A sheet-steel shroud of about 9 kg surrounds the foot of a telescopic mast. It needs a lid that closes its top round the mast and hangs its whole weight on three brackets.

Datum: mast axis; the carriage is on the -y side; z = 0 at the brackets' tops.
- The mast tube is 186 mm square with 73 mm corner radii, and may be 1 mm off its size.
- The shroud's top edge is at z = 0. Its outside is 310 mm wide, flat in front at y = -97 with 8 mm corners, and arched behind to y = 190 at a radius of 420 mm.
- The brackets have M5 threads 104 mm from the axis, at left, right and back. They are screwed to the tube's faces, so the threads move in or out with its size.
- The lowered mast head comes down to z = 5 at worst.

The tower turns indoors, and the lid is in plain view. 80 are needed a year.

With only 5 mm under the mast head, the lid has to be flat and thin. It is one laser-cut plate of 2 mm steel, which leaves 3 mm for low screw heads. Steel also lets it be welded to a steel shroud, so the weight passes through the weld and the lid to the brackets' tops, and the three screws only hold the lid down.

The outline follows the shroud's outside, so the joint is flush. The opening is the tube's section enlarged by 1.5 mm all round, 189 mm square, which clears an extrusion that is 1 mm oversize. In front this leaves a strip only 2.5 mm wide. It could not carry anything alone, but the shroud's front wall stands right under it.

The three holes are 6.5 mm, with 6.5 mm of metal between each and the opening. On a tube 1 mm off its size the left and right threads each stand 0.5 mm off, and in the usual 5.5 mm hole an M5 screw would have only 0.25 mm of play each way. Here it has 0.75 mm.

The model, in FreeCAD:

```python
"""Shroud lid."""

import math

import FreeCAD as App
import Part
from FreeCAD import Vector

END_R = 420
TOWER_LID_T = 2
TOWER_TOP_W = 155
TOWER_FRONT = -97
TOWER_BACK = 190
TOWER_R = 8
GUSSET_BAR = 22.5
GUSSET_ANGLES = (0, 90, 180)
TUBE_PLAY = 1.5

TUBE_W = 186
TUBE_R = 73
LID_HOLE = 6.5  # the M5 threads move with a tube that is 1 off its size


def polar(r, angles, x=0, y=0):
    return [Vector(x + r * math.cos(math.radians(a)), y + r * math.sin(math.radians(a)), 0) for a in angles]


def holes(points, d):
    """Round cutters through the lid."""
    return [Part.makeCylinder(d / 2, TOWER_LID_T, p) for p in points]


def back_y(x):
    """The tower's arched back at x."""
    return TOWER_BACK - END_R + math.sqrt(END_R**2 - x**2)


def tower_plan(half):
    back_left = Vector(-half, back_y(half), 0)
    back_right = Vector(half, back_y(half), 0)
    sides = Part.makePolygon([back_left, Vector(-half, TOWER_FRONT, 0), Vector(half, TOWER_FRONT, 0), back_right])
    back = Part.Arc(back_right, Vector(0, TOWER_BACK, 0), back_left).toShape()
    plate = Part.Face(Part.Wire(sides.Edges + [back])).extrude(Vector(0, 0, TOWER_LID_T))
    front_corners = [
        e for e in plate.Edges
        if e.BoundBox.ZLength > TOWER_LID_T / 2 and abs(e.CenterOfMass.y - TOWER_FRONT) < 0.01
    ]
    return plate.makeFillet(TOWER_R, front_corners)


LID_SCREWS = polar(TUBE_W / 2 + GUSSET_BAR / 2, GUSSET_ANGLES)


def section(w, r, inset=0):
    side = w - 2 * inset
    block = Part.makeBox(side, side, TOWER_LID_T, Vector(-side / 2, -side / 2, 0))
    corners = [e for e in block.Edges if e.BoundBox.ZLength > TOWER_LID_T / 2]
    return block.makeFillet(r - inset, corners)


lid = tower_plan(TOWER_TOP_W)
lid = lid.cut([section(TUBE_W, TUBE_R, -TUBE_PLAY)] + holes(LID_SCREWS, LID_HOLE))

result = lid
Part.show(result)
```
